A gripper's motor lies beside the worm shaft that it drives. Two equal gears link them, one on each shaft, and one design must serve for both.

Requirements:
- Shafts parallel, 27 mm apart, ratio 1:1.
- Both shafts are 4 mm steel with a flat 0.5 mm deep.
- Torque 0.31 N·m, 0.49 N·m at the peak, in both directions, at 70 rpm.
- Room: 10.5 mm along the shaft, as screw ends stand 5 mm into the 15.5 mm recess behind the motor's gear, and 15.5 mm to either side of it.
- A worm of 32:1 follows, so some backlash is allowed.
- The gears must come off with a hand tool.
- They run open, in dust, with little grease.
- Two gears a year.

With equal gears 27 mm apart, the pitch diameter is 27 mm. Module 1 with 27 teeth gives that exactly, suits a standard hob, and has a tip radius of 14.5 mm inside the 15.5 mm of room.

The peak torque is 0.49 / 0.0135 = 36 N at the teeth. On a 4 mm face that is about 26 MPa at the root, so the face can stay narrow. Brass C360 carries it, cuts cleanly and tolerates sparse grease.

A hub of 10.5 mm diameter brings the length to 9 mm. It is there for the M3 set screw, which presses on the shaft's flat and has 3.25 mm of wall for its thread. The screw sits at the middle of the hub, clear of the teeth.

The blank is turned and the bore reamed before hobbing, so that the teeth run true to it. Each tooth is 0.15 mm thinner than nominal. The resulting backlash is divided by 32 at the worm and does not matter at the fingers.

The part in CadQuery (millimetres):

```python
"""Grip pinion."""

import math
import cadquery as cq

GEAR_PLAY = 0.15
GRIP_GEARS = (1, 27, 27)
GRIP_GEAR_W = 4
GRIP_GEAR_L = 9


def polar(r, angle):
    return r * math.cos(math.radians(angle)), r * math.sin(math.radians(angle))


def gear(module, teeth, turn=0):
    """A 20 degree spur gear with a tooth at the angle turn."""
    pitch = module * teeth / 2
    base, tip, root = pitch * math.cos(math.radians(20)), pitch + module, pitch - 1.25 * module
    involute = lambda r: math.tan(math.acos(base / r)) - math.acos(base / r)
    half = lambda r: math.degrees((math.pi * module / 2 - GEAR_PLAY) / (2 * pitch) + involute(pitch) - involute(r))
    step, mid = 360 / teeth, (base + tip) / 2
    profile = cq.Workplane("XY").moveTo(*polar(root, turn - half(base)))
    for middle in (turn + k * step for k in range(teeth)):
        profile = (
            profile.lineTo(*polar(base, middle - half(base)))
            .threePointArc(polar(mid, middle - half(mid)), polar(tip, middle - half(tip)))
            .threePointArc(polar(tip, middle), polar(tip, middle + half(tip)))
            .threePointArc(polar(mid, middle + half(mid)), polar(base, middle + half(base)))
            .lineTo(*polar(root, middle + half(base)))
        )
        if middle < turn + (teeth - 1.5) * step:
            profile = profile.lineTo(*polar(root, middle + step - half(base)))
    return profile.close()


GRIP_GEAR_SCREW_Z = (GRIP_GEAR_W + GRIP_GEAR_L) / 2

boss = cq.Workplane("XY").circle(10.5 / 2).extrude(GRIP_GEAR_L)
bore = cq.Workplane("XY").circle(4 / 2).extrude(GRIP_GEAR_L)
screw = cq.Workplane("YZ").center(0, GRIP_GEAR_SCREW_Z).circle(3 / 2).extrude(10)

wheel = gear(*GRIP_GEARS[:2]).extrude(GRIP_GEAR_W).union(boss).cut(bore).cut(screw)

result = wheel
```
